Four uprights carry the upper body of a delivery robot between two steel plates 559 mm apart. One design should serve all four places. Heights are from the lower plate.

- Each end: one M5 × 12 screw on the axis, through plates 3 mm (below) and 2 mm (above) thick.
- 6 mm dowels stand 7 mm up from the lower plate, 8.5 mm to either side of the axis; one upright has a third in front.
- That upright also takes two 6 mm pins that reach 8 mm down from the upper plate, one on its inner side and one in front, 8.5 mm from the axis. Four 6 mm dowels of its brackets stand 5 mm deep in its front face, at 84.3, 238, 401.3 and 483 mm.
- M4 or 4.2 mm screws pass right through: sideways at 144, 276, 332 and 532 mm; front to back at 70.3, 90.3, 252, 387.3, 407.3 and 497 mm.
- M4 pins on the inner face, near 173.5 and 454.5 mm, are set in height to a gauge.
- M4 × 10 screws also hold 3 mm panels on the rear faces of the rear pair, at 70.3, 252, 387.3 and 497 mm.
- Someone may push the body sideways with 100 N, 536 mm up, shared by the four.
- 8,000 a year.

Dowels close beside the axis and pins that must slide in height both ask for grooves along the length. Standard 20 mm T-slot profile in 6063-T6 aluminium has them already: the dowels stand in its 6 mm slots, and slot nuts hold the pins at any height. They hold the panels too, but only at front-to-back holes: the panels' screws reach 7 mm into slots 6.1 mm deep, and the holes take their tips.

I saw it to 559 mm. The profile comes with a 4.2 mm core hole right through, which is tapped M5 for 13 mm at each end, where the screws reach 9 and 10 mm. Ten cross holes of 4.5 mm follow. Every upright gets all ten from one jig, though no place uses them all; that keeps a single part that can't be mixed up.

A quarter of the push gives 25 N × 536 mm = 13.4 N m at the foot. The profile's section modulus is about 750 mm³, so the stress is about 18 MPa.

The model, in build123d:

```python
"""Upright."""

import math
from build123d import *

DECK_Z = 343
HEAD_Z = 905
PLATE_T = 3
DECK_TOP = DECK_Z + PLATE_T
UPRIGHT = 20
SLOT_LIP = 1.8
SKIN_SCREW_Z, SHELF_SCREW_Z, UPRIGHT_THREAD = (490, 622, 878), 678, 13
TAP_DRILL = {3: 2.5, 4: 3.3, 5: 4.2, 6: 5, 8: 6.8}
LOWER, UPPER = (389, 650), (706, 895)  # bottom and top of the two bays from which the front-to-back holes are set, above the floor
LINK_T = 6
BRACKET_LOW = LINK_T + 1.3
BRACKET_HIGH = 32
LOCK_SCREW_IN = (BRACKET_LOW + 20, BRACKET_LOW + 40)
UP = (0, 0, 1)
RIGHT = (1, 0, 0)
BACK = (0, 1, 0)
CUT = Mode.SUBTRACT


def tan(angle):
    return math.tan(math.radians(angle))


def grown(outline, by):
    """An outline of corners (u, v, radius), moved outward all round."""
    points = [Vector(*p[:2]) for p in outline]
    hand = math.copysign(1, sum(a.cross(b).Z for a, b in zip(points, points[1:] + points[:1])))
    result = []
    for k, p in enumerate(points):
        a, b = (p - points[k - 1]).normalized(), (points[(k + 1) % len(points)] - p).normalized()
        q = p + (a + b).cross(Vector(0, 0, hand)) * by / (1 + a.dot(b))
        r = sum(outline[k][2:])
        result.append((q.X, q.Y, r and max(r + by * hand * math.copysign(1, a.cross(b).Z), 0.5)))
    return result


def figure(outline):
    """The face inside an outline of corners (u, v, radius)."""
    with BuildSketch() as sketch:
        with BuildLine():
            Polyline(*[p[:2] for p in outline], close=True)
        make_face()
        for u, v, r in (p for p in outline if sum(p[2:])):
            fillet(sketch.vertices().sort_by_distance((u, v, 0))[0], r)
    return sketch.face()


def prism(axis, outline, start, end, draft=0):
    """An outline drawn along an axis, narrowing by the draft. Its coordinates are (y, z), (x, z) or (x, y)."""
    first, last = ({"x": Plane.YZ.offset(s), "y": Plane.XZ.offset(-s), "z": Plane.XY.offset(s)}[axis] for s in (start, end))
    if not draft:
        return Solid.extrude(first * figure(outline), last.origin - first.origin)
    far = figure(grown(outline, -abs(end - start) * tan(draft)))
    return Solid.make_loft([(first * figure(outline)).outer_wire(), (last * far).outer_wire()], ruled=True)


def peg(at, way, d, length, draft=0):
    """A round pin from a point, narrowing by the draft."""
    plane = Plane(at, z_dir=way)
    return Solid.make_cone(d / 2, d / 2 - length * tan(draft), length, plane) if draft else Solid.make_cylinder(d / 2, length, plane)


def holes(places, d, depth=10, z=0):
    """Cuts holes of one size upward from z in the part that is being built."""
    add([peg((x, y, z), UP, d, depth) for x, y in places], mode=CUT)


def bracket_screw_z(bay):
    return bay[0] + BRACKET_LOW + 20, bay[1] - BRACKET_HIGH - 20


def upright_section():
    """The 20 x 20 profile with four 6 mm T-slots."""
    h = UPRIGHT / 2
    lip = h - SLOT_LIP
    face = [(h, 1 - h), (h, -3.05), (lip, -3.05), (lip, -5.5), (6.6, -5.5), (3.9, -2.8), (3.9, 2.8), (6.6, 5.5), (lip, 5.5), (lip, 3.05), (h, 3.05), (h, h - 1)]
    return [(c * x - s * y, s * x + c * y) for c, s in ((1, 0), (0, 1), (-1, 0), (0, -1)) for x, y in face]


def upright_holes():
    """Cross holes: height above the floor (the lower plate's top is at DECK_TOP), direction, diameter. All four uprights come off one jig."""
    return [*[(z, RIGHT, 4.5) for z in (*SKIN_SCREW_Z, SHELF_SCREW_Z)],
            *[(z, BACK, 4.5) for bay in (LOWER, UPPER) for z in (*bracket_screw_z(bay), bay[0] + LOCK_SCREW_IN[1])]]


length = HEAD_Z - DECK_TOP
with BuildPart() as upright:
    add(prism("z", upright_section(), 0, length))
    holes([(0, 0)], TAP_DRILL[5], length)
    for z in (0, length - UPRIGHT_THREAD):
        holes([(0, 0)], 5, UPRIGHT_THREAD, z)
    add([peg(Vector(0, 0, z - DECK_TOP) - Vector(way) * UPRIGHT / 2, way, d, UPRIGHT) for z, way, d in upright_holes()], mode=CUT)

result = upright.part
```
